- Lets the light out of an underwater lamp and keeps 15 bar out.
- Depths from the lamp's front face: a 44 mm bore ends on a ledge at 15; the opening inside the ledge is 38.1.
- A threaded ring fills the first 6 mm and holds the window in. Its bore is 36.4.
- A 14 W LED module, 38 across, is pressed lightly against the back.
- The seal is a 1.5 mm O-ring against the 44 bore.
- Nothing may stand proud of the front face, which gets knocked.
- 150 a year.

Water pushes this window on to its ledge, so the ledge sets the span and the ring only keeps the window from falling out. I turn it from cast acrylic rod, polish it, and anneal it so that turning stresses do not craze it.

A flange 43.9 across and 9 thick sits between ledge and ring. A 36 mm nose fills the ring's bore and stops 0.5 short of the front face, so a knock meets metal first. The nose also makes the middle 14.5 thick: over the 38.1 opening, 1.24 × 1.5 × 19² / 14.5² gives about 3 MPa, which is low for acrylic.

The O-ring's groove is in the window's edge, 2 mm from the back, with a root of 41.6. That squeezes the cord by 20 per cent and leaves the housing a plain bore. The back is flat for the LED module.

CAD program (FreeCAD, mm):

```python
"""Lamp window."""

import FreeCAD as App
import Part
from FreeCAD import Vector

lead = 0.5  # lead-in chamfer
spigot_play = 0.1
cord_groove = 2
cord_drop = 2.4  # bore less groove root, for 20% squeeze
lamp_face_d = 36
lamp_seat_d = 44
bezel_t = 6
pane_t = 9


def rod(d, z0, z1):
    return Part.makeCylinder(d / 2, z1 - z0, Vector(0, 0, z0))


def groove(root_d, z0, z1):
    return rod(root_d + 10, z0, z1).cut(rod(root_d, z0, z1))


def rims(shape, *circles):
    """The circular edges about z that have these diameters and heights."""
    return [e for e in shape.Edges if isinstance(e.Curve, Part.Circle)
            and any(abs(2 * e.Curve.Radius - d) < 1e-3 and (e.Curve.Center - Vector(0, 0, z)).Length < 1e-3
                    for d, z in circles)]


pane_z = -bezel_t - pane_t
pane_groove_z = pane_z + 2
seat_d = lamp_seat_d
face_d = lamp_face_d

p = rod(seat_d - spigot_play, pane_z, -bezel_t)
p = p.fuse(rod(face_d, -bezel_t, -lead)).removeSplitter()
p = p.cut(groove(seat_d - cord_drop, pane_groove_z, pane_groove_z + cord_groove))
p = p.makeChamfer(lead, rims(p, (seat_d - spigot_play, pane_z), (face_d, -lead)))

result = p
Part.show(result)
```
